Between a slewing ring above and a gripper beam below we need the turning plate of a stone palletizer, 40 a year. From the axis, with x along the beam: the ring has twelve M12 threads on a 240 mm circle; two risers, 51 x 102 mm, stand below at x = ±229, each with M16 threads at y = ±32 and up to 10 kN of pull; a 78 mm rotary union must come out downward, with its arm on an M6 screw at y = 56; a valve hangs on M5 screws at x = −5 and 85, y = −195. The fixed wrist drive sits above at 180 mm radius and −54°, its screw heads within an 80 mm circle, and must be serviced from below; the wrist turns from −5 to 185°.

The risers settle the size: their outer corners lie 259 mm from the axis, and a 570 mm disc leaves 25 mm beyond them. A round rim also has no corner that sweeps out as the gripper turns.

The pull acts 109 mm outside the ring's screw circle. Across the weakest line there, less the holes, 10 kN × 109 mm / 24,600 mm³ gives 44 MPa, so 19.05 mm of S235 is ample. It is laser-cut, and only the M5 and M6 holes are tapped.

The 82 mm centre bore lets the union drop out. An 84 mm service hole at 180 mm radius and −135° comes under the drive when the wrist stands at 81°. Pinion and reducer screws then lie straight above it. The hole keeps 11 mm from the ring's screw holes.

Hands meet the rim, and the laser leaves its edges sharp. Both are therefore broken by 0.3 mm after cutting, before anyone handles the plate.

CAD program (build123d, mm):

```python
"""Gripper flange."""

import math
from collections import namedtuple
from build123d import *

def circle(d, count, start=45):
    turns = [math.radians(start + 360 * k / count) for k in range(count)]
    return [(d / 2 * math.cos(t), d / 2 * math.sin(t)) for t in turns]


T19 = 19.05
CLEAR = {4: 4.5, 5: 5.5, 6: 6.6, 8: 9, 10: 11, 12: 13.5, 16: 17.5, 20: 22}  # ISO 273, medium
EDGE_BREAK = 0.3  # on cut edges that a hand meets
SIDES = (-1, 1)
Gear = namedtuple("Gear", "module teeth face hub")
WRIST_PINION = Gear(3, 20, 23, 36)
SLEW_GEAR = Gear(3, 100, 30, 280)


def pitch_r(gear):
    return gear.module * gear.teeth / 2


FLANGE_D = 570
SERVICE_HOLE, SERVICE_TURN = 84, -135  # in the flange, for the wrist pinion and the reducer's screws
SLEW_BORE = 82
SLEW_OUTER = circle(240, 12, 15)
WRIST_DRIVE_R = pitch_r(SLEW_GEAR) + pitch_r(WRIST_PINION)
UNION_ARM_Y = 56
RISER_X = 229
RISER_SCREWS = (-32, 32)
VALVE_AT = (40, -195)
VALVE_HOLES = (-45, 45)
CUT = Mode.SUBTRACT


def holes(points, d):
    with Locations(*points):
        Circle(d / 2, mode=CUT)


with BuildPart() as flange:
    with BuildSketch():
        Circle(FLANGE_D / 2)
        holes([(0, 0)], SLEW_BORE)
        holes([(0, UNION_ARM_Y)], 6)
        holes(SLEW_OUTER, CLEAR[12])
        holes(circle(2 * WRIST_DRIVE_R, 1, SERVICE_TURN), SERVICE_HOLE)
        holes([(side * RISER_X, y) for side in SIDES for y in RISER_SCREWS], CLEAR[16])
        holes([(VALVE_AT[0] + x, VALVE_AT[1]) for x in VALVE_HOLES], 5)
    extrude(amount=T19)
    chamfer(flange.edges().sort_by(SortBy.LENGTH)[-2:], EDGE_BREAK)  # the rim's two edges

result = flange.part
```
